This is the fixed foot of a six-axis robot, between its pedestal and the reducer that turns the arm. Heights are from the pedestal's top, positions from the turning axis.

- Pedestal: eight M24 threads on an 800 mm circle, 7.5° either side of the diagonals; two 20 mm locating pins on the circle, a round one at 135° and a flattened one at 315°.
- Reducer (bought): its fixed flange, 340 mm across, seats at 225 mm and has sixteen M16 threads, 26 mm deep, on 296 mm. Leads rise through its 100 mm bore. Its case turns: 392 mm across from 238 mm up, 460 mm across from 290 mm up.
- Turning stop: a 40 mm steel pin stands 300 mm in front of the axis, up to 354 mm high. It takes 27 kN sideways at 339 mm.
- Sockets sit on an upright panel 440 mm behind the axis; their leads run to the middle. A sheet steel cover on a gasket, held by six M6 screws at 200 mm, shields them from above.
- Loads: 30 kN m tilting, 8 kN m turning. Coolant drips on it.
- 1,000 a year.

The piece has to turn a 340 mm flange into feet on an 800 mm circle, with a passage for leads inside. A hollow casting does this in one piece, so it is ductile iron, sand cast round a core.

A neck carries the reducer's deck, and a skirt 704 mm across with 19 mm walls spreads the load to the feet. Fourteen ribs tie neck to skirt, and eight gussets stand over the feet. The skirt ends 12 mm above the pedestal, so only four machined soles touch it.

The deck is 28 mm thick under the reducer's screws, which go in from below. M16 x 50 screws then reach 22 mm into the 26 mm threads. The reducer's seat is machined. The stop pin sits 50 mm deep in a boss on the skirt.

A tunnel 400 mm wide leads back to the panel and is open on top for plugging in; the cover then closes it. Eight holes drain the deck.

The part in build123d (millimetres):

```python
"""Base."""

import math
from collections import namedtuple
from functools import cache
from build123d import *

Facing = namedtuple("Facing", "name way level")
Seat = namedtuple("Seat", "name way level points d depth lead", defaults=(1,))
Spigot = namedtuple("Spigot", "name way level points d depth outer lead", defaults=(1,))
Holes = namedtuple("Holes", "name way level points d depth kind head sunk pitch", defaults=("drill", 0, 0, 0))


def polar(radius, angle, centre=(0, 0)):
    return centre[0] + radius * math.cos(math.radians(angle)), centre[1] + radius * math.sin(math.radians(angle))


def ring(circle, count, start=0.0, centre=(0, 0)):
    return [polar(circle / 2, start + 360 * k / count, centre) for k in range(count)]


def box(a0, a1, b0, b1, radius=0):
    return [(a0, b0, radius), (a1, b0, radius), (a1, b1, radius), (a0, b1, radius)]


MIDDLE = [(0, 0)]
PITCH = {3: 0.5, 4: 0.7, 5: 0.8, 6: 1, 8: 1.25, 10: 1.5, 12: 1.75, 16: 2, 20: 2.5, 24: 3}
TAP_DRILL = {3: 2.5, 4: 3.3, 5: 4.2, 6: 5, 8: 6.8, 10: 8.5, 12: 10.2, 16: 14, 20: 17.5, 24: 21}
CLEAR = {3: 3.4, 4: 4.5, 5: 5.5, 6: 6.6, 8: 9, 10: 11, 12: 13.5, 16: 17.5, 20: 22, 24: 25}
DRAFT = 2
DRAIN_D = 6.6
SPOT_FACE = 2
ZERO_PIN_D = 6


def zero_hole(axis, way, level, point, depth):
    """One of a pair: a gauge pin enters both when the axis stands at zero."""
    return Holes(f"axis {axis} zero hole", way, level, [point], ZERO_PIN_D, depth, "ream")


RIB_ANGLES = (45, 135, 225, 315)
FOOT_R = 400
FOOT_BOLTS = [polar(FOOT_R, a + b) for a in RIB_ANGLES for b in (-7.5, 7.5)]
GUIDE_ANGLES = (135, 315)
GUIDE_D = 20
GUIDE_PINS = [polar(FOOT_R, a) for a in GUIDE_ANGLES]
SKIRT_Z, FOOT_T, DECK_UNDER, DECK_Z, REDUCER_1_Z = 12, 52, 195, 233, 225
BASE_PROFILE = [(0, SKIRT_Z), (352, SKIRT_Z), (348, 138, 22), (228, 152, 12), (224, 286, 3), (0, 286)]
BASE_ROOM = [(0, 0), (333, 0), (329, 120, 14), (204, 134, 20), (200, DECK_UNDER, 14), (62, DECK_UNDER), (62, DECK_Z), (201, DECK_Z, 4), (203, 300), (0, 300)]
FOOT = [(170, 170, 10), (368, 190, 15), (380, 256, 25), (340, 360, 12), (180, 352, 15)]
FOOT_PAD = box(366, 436, -82, 82, 28)
GUSSET_ANGLES = [a + b for a in RIB_ANGLES for b in (-15, 15)]
DECK_RIB_ANGLES = [s * a for s in (-1, 1) for a in range(18, 127, 18)]
TUNNEL_END, TUNNEL_W, TUNNEL_H = -440, 400, 200
STOP_R = 300
STOP_D = 40
STOP_BOSS_Z = 196
STOP_SUNK = 50
STOP_SCREW_Z = 176
MARK_ANGLE = 135
MARK_R = 234
ZERO_1, ZERO_POST = (14, 12), box(208, 262, -2, 30, 10)  # the gauge pin's place in a block on the reducer's turning case, and the lug under that block, which runs down to the skirt
DECK_BOSSES, DECK_BOSS_Z = [(0, -284), (0, 284)], 190
OUTPUT_1_BOLTS = ring(296, 16, 11.25)
HOOD_SCREWS = [(x, y) for x in (-275, -350, -422) for y in (-172, 172)]
PANEL_SCREWS = [(y, z) for y in (-184, 184) for z in (40, 105, 170)]
BASE_CUTS = dict(
    soles=Facing("foot soles", "-Z", 0),
    hood_face=Facing("cover face", "+Z", TUNNEL_H),
    reducer=Seat("reducer 1 seat", "+Z", DECK_Z, MIDDLE, 340, DECK_Z - REDUCER_1_Z),
    stop=Seat("stop pin seat", "+Z", STOP_BOSS_Z, [(STOP_R, 0)], STOP_D, STOP_SUNK),
    washers=Seat("washer seats", "+Z", FOOT_T, FOOT_BOLTS, 46, SPOT_FACE, 0),
    feet=Holes("foot holes", "-Z", 0, FOOT_BOLTS, CLEAR[24], FOOT_T),
    heads=Seat("reducer screw face", "-Z", DECK_UNDER, MIDDLE, 324, SPOT_FACE, 0),
    drains=Holes("drain holes", "+Z", DECK_Z, ring(362, 8), DRAIN_D, DECK_Z - DECK_UNDER + 1),
    pins=Holes("guide pin holes", "-Z", 0, GUIDE_PINS, GUIDE_D, FOOT_T + 1, "ream"),
    output=Holes("reducer screw holes", "-Z", DECK_UNDER + SPOT_FACE, OUTPUT_1_BOLTS, CLEAR[16], REDUCER_1_Z - DECK_UNDER),
    keeper=Holes("stop pin keeper", "+Y", 46, [(STOP_R, STOP_SCREW_Z)], 12, 32, "tap"),
    eye=Holes("hose eye thread", "+Z", FOOT_T, [polar(FOOT_R + 22, 45)], 10, 16, "tap"),
    bosses=Holes("accessory threads", "+Z", DECK_BOSS_Z, DECK_BOSSES, 12, 20, "tap"),
    hood=Holes("cover threads", "+Z", TUNNEL_H, HOOD_SCREWS, 6, 11, "tap"),
    panel=Holes("connector plate threads", "-X", TUNNEL_END, PANEL_SCREWS, 6, 14, "tap"),
    holders=Holes("cable holder threads", "-Z", 139, [(-250, -26), (-250, 34)], 10, 15, "tap"),
    zero=zero_hole(1, "+Z", BASE_PROFILE[-1][1] - 4, polar(ZERO_1[0], MARK_ANGLE + 90, polar(MARK_R + ZERO_1[1], MARK_ANGLE)), 12),
)
HOOD_FRONT = -255


def direction(way):
    return Vector(*(float(way[0] + "1") * (way[1] == axis) for axis in "XYZ"))


def across(axis, level=0.0):
    """The sketch plane across an axis."""
    return {"X": Plane.YZ.offset(level), "Y": Plane.XZ.offset(-level), "Z": Plane.XY.offset(level)}[axis]


def mouth(way, level, point=(0, 0)):
    """A place on a face that looks that way, with z out of the face."""
    plane = across(way[1], level)
    return Plane(plane.from_local_coords(point), plane.x_dir, direction(way)).location


def outline(points):
    """A face inside straight lines, with the corners rounded that have a radius."""
    corners, runs = [Vector(*p[:2]) for p in points], []
    for k, point in enumerate(points):
        here, radius = corners[k], point[2] if len(point) > 2 else 0
        back, on = (corners[k - 1] - here).normalized(), (corners[(k + 1) % len(points)] - here).normalized()
        half = math.radians(back.get_angle(on)) / 2
        leg = radius / math.tan(half)
        runs.append((here + back * leg, here + (back + on).normalized() * (radius / math.sin(half) - radius), here + on * leg) if radius else (here,))
    return joined(runs)


def joined(runs):
    edges = []
    for run, following in zip(runs, runs[1:] + runs[:1]):
        edges += [Edge.make_three_point_arc(*run[k:k + 3]) for k in range(0, len(run) - 2, 2)]
        edges.append(Edge.make_line(run[-1], following[0]))
    return Face(Wire(edges))


def shrunk(points, inset):
    """An anticlockwise outline moved inward."""
    moved = []
    for before, here, after in zip(points[-1:] + points, points, points[1:] + points[:1]):
        a, b = (Vector(p[1] - q[1], q[0] - p[0]).normalized() for p, q in ((before, here), (here, after)))
        shift = (a + b) * (inset / (1 + a.dot(b)))
        moved.append((here[0] + shift.X, here[1] + shift.Y, max(here[2] - inset, 3)))
    return moved


def turned(profile, axis="Z", centre=(0, 0), mode=Mode.ADD):
    """Revolves a profile of (radius, level) about an axis."""
    plane, along = across(axis), direction("+" + axis)
    origin = plane.from_local_coords(centre)
    revolve(Plane(origin, plane.y_dir * -1, along.cross(plane.y_dir)) * outline(profile), Axis(origin, along), mode=mode)


def prism(shape, axis, start, end, mode=Mode.ADD):
    """Extrudes a face or an outline along an axis."""
    face = outline(shape) if isinstance(shape, list) else shape
    extrude(across(axis, start) * face, end - start, dir=direction("+" + axis), mode=mode)


def lofted(sections, axis, mode=Mode.ADD, ruled=True, turns=(0,)):
    """Lofts through (level, face or outline) along an axis, and repeats that about z."""
    body = loft([across(axis, level) * (outline(shape) if isinstance(shape, list) else shape) for level, shape in sections], ruled=ruled, mode=Mode.PRIVATE)
    add([Rot(0, 0, turn) * body for turn in turns], mode=mode)


def drafted(points, axis, start, end, mode=Mode.ADD, turns=(0,)):
    """An outline that narrows from start to end by the draft."""
    lofted([(start, points), (end, shrunk(points, abs(end - start) * math.tan(math.radians(DRAFT))))], axis, mode, turns=turns)


def bosses(points, d, axis, root, top, slope=DRAFT, mode=Mode.ADD):
    for point in points:
        turned([(0, root), (d / 2 + abs(top - root) * math.tan(math.radians(slope)), root), (d / 2, top), (0, top)], axis, point, mode)


def blend(radius):
    """Rounds the edges where the last feature meets the rest."""
    fillet(edges(Select.NEW), radius)


def cut_profile(cut):
    """What a cutter takes away, as (radius, height over the face)."""
    r = cut.d / 2
    if isinstance(cut, Spigot):
        return [(r - cut.lead, 0), (cut.outer / 2, 0), (cut.outer / 2, -cut.depth), (r, -cut.depth), *([(r, -cut.lead)] if cut.lead else [])]
    if isinstance(cut, Seat):
        return [(0, 0), *([(r + cut.lead, 0)] if cut.lead else []), (r, -cut.lead), (r, -cut.depth), (0, -cut.depth)]
    top = [(0, 0), (cut.head / 2, 0), (cut.head / 2, -cut.sunk), (r, -cut.sunk)] if cut.head else [(0, 0), (r, 0)]
    drill, depth = pilot_hole(cut)
    point = drill / 2 * math.tan(math.radians(20))
    return [*top, (r, -cut.depth), *([(drill / 2, -cut.depth), (drill / 2, -depth)] if depth > cut.depth else []), (0, -depth - point)]


def pilot_hole(cut):
    """The drill that opens a hole, and its depth at full diameter."""
    if cut.kind == "tap":
        return cut.d - cut.pitch if cut.pitch else TAP_DRILL[cut.d], cut.depth + 2 * (cut.pitch or PITCH[cut.d])
    if cut.kind in ("ream", "bore"):
        return cut.d - (0.2 if cut.d <= 13 else 0.5), cut.depth + 1
    return cut.d, cut.depth


def listed(cuts):
    return list(cuts.values()) if isinstance(cuts, dict) else list(cuts)


def machine(cuts):
    """Cuts seats, spigots and holes. Faced planes are drawn at size."""
    for kinds in ((Seat, Spigot), Holes):
        tools = [(cut, Solid.revolve(Plane.XZ * outline(cut_profile(cut)), 360, Axis.Z)) for cut in listed(cuts) if isinstance(cut, kinds)]
        if tools:
            add([mouth(cut.way, cut.level, point) * tool for cut, tool in tools for point in cut.points], clean=False, mode=Mode.SUBTRACT)


def cable_tunnel():
    with BuildPart() as tunnel:
        lofted([(SKIRT_Z, box(TUNNEL_END, -160, -TUNNEL_W / 2, TUNNEL_W / 2, 4)), (TUNNEL_H, box(TUNNEL_END, -205, 5 - TUNNEL_W / 2, TUNNEL_W / 2 - 5, 4))], "Z")
        prism([(HOOD_FRONT, TUNNEL_H), (HOOD_FRONT + 4, TUNNEL_H - 3), (0, TUNNEL_H - 3), (0, TUNNEL_H)], "Y", -TUNNEL_W, TUNNEL_W, Mode.SUBTRACT)
    return tunnel.part


@cache
def base_skin():
    with BuildPart() as skin:
        turned(BASE_PROFILE)
        lofted([(132, box(212, 334, -14, 14, 10)), (195, box(214, 270, -9, 9, 7))], "Z", turns=DECK_RIB_ANGLES)
        blend(5)
        drafted(box(200, 340, -48, 48, 24), "Z", 110, STOP_BOSS_Z)
        blend(6)
        for foot in (FOOT, [(x, -y, radius) for x, y, radius in FOOT[::-1]]):
            drafted(foot, "Z", SKIRT_Z, FOOT_T, turns=(0, 180))
        drafted(FOOT_PAD, "Z", SKIRT_Z, 0, turns=RIB_ANGLES)
        lofted([(SKIRT_Z, box(330, 396, -10.5, 10.5, 7)), (FOOT_T - 4, box(330, 394, -9, 9, 6)), (122, box(330, 349, -6, 6, 4))], "Z", turns=GUSSET_ANGLES)
        add(cable_tunnel())
        bosses(DECK_BOSSES, 32, "Z", 138, DECK_BOSS_Z)
        drafted(ZERO_POST, "Z", 140, BASE_CUTS["zero"].level, turns=[MARK_ANGLE])
    return skin.part


@cache
def base_room():
    with BuildPart() as room:
        turned(BASE_ROOM)
        prism(box(-173, 173, 30, 180, 18), "X", TUNNEL_END - 15, -222)
        prism(box(-402, -290, -150, 150, 25), "Z", 170, TUNNEL_H + 15)
        bosses(BASE_CUTS["holders"].points, 26, "Z", TUNNEL_H, BASE_CUTS["holders"].level, mode=Mode.SUBTRACT)
    return room.part


skin = base_skin()
room = base_room()
cuts = BASE_CUTS

with BuildPart() as piece:
    add(skin)
    add(room, mode=Mode.SUBTRACT)
    machine(cuts)

result = piece.part
```
